A loading window rides on two vertical 16 mm rods, and at each rod a block must join a 28 x 70 mm ball bushing to the window's cross bar; that makes 120 blocks a year. The bar's back face lies 20 mm in front of the rod's axis, is 70 mm high, centred on the bushing, and can take countersunk screws through its 10 mm thickness. Around the axis there is room for 27 mm to each side, 37 mm up and down and 30 mm to the rear, the air is filtered and dry, and someone may push the half-open pane backward with 100 N at its upper edge, 445 mm above the bushing, a moment that the two blocks share.

The block is a short length of flat bar, so 6061 sawn to size needs little more than a bore. It measures 40 x 52 mm and is 70 mm high, as long as the bushing, which it supports over its whole length.

The seat is bored to 28 H7, 28.00 to 28.02 mm, and the bushing is fixed in it with retaining compound, kept clear of the balls. A seat of 27.96 mm would hold the 28 mm bushing by 0.04 mm of interference alone. That is too tight for a ball bushing, whose thin sleeve it would squeeze about 0.01 mm onto the balls. No rings or set screws are needed. Six millimetres of metal remain toward the bar.

Four M5 threads, 13 mm deep, enter the front face at ±20 mm across and ±23 mm in height. At ±20 they end beside the bushing with almost 5 mm of metal between. M5x20 screws through the bar engage by 10 mm.

The push gives each block 22 N m. Between screw rows 46 mm apart that is 480 N, or 240 N a screw. The block stays bare, since the air is filtered and dry.

CAD program (CadQuery, mm):

```python
"""Window slider."""

import cadquery as cq

SEAT_PLAY = 0.01  # middle of the seat's H7, on the diameter; retaining compound holds the bushing


def rectangle(length, width):
    """Corner points, anticlockwise about the origin: an outline or a hole pattern."""
    return [(-length / 2, -width / 2), (length / 2, -width / 2), (length / 2, width / 2), (-length / 2, width / 2)]


WINDOW_BAR_X = 1500
WINDOW_BAR_T = 10
WINDOW_ROD_X = 1470
BUSHING_D, BUSHING_L = 28, 70
BUSHING_SEAT = BUSHING_D + SEAT_PLAY
SLIDER_SCREWS = rectangle(40, 46)

reach = WINDOW_BAR_X - WINDOW_BAR_T - WINDOW_ROD_X
result = (
    cq.Workplane("XY")
    .box(2 * reach, 52, BUSHING_L)
    .faces(">Z")
    .workplane()
    .hole(BUSHING_SEAT)
    .faces(">X")
    .workplane(origin=(0, 0, 0))
    .pushPoints(SLIDER_SCREWS)
    .hole(5, 13)
)
```
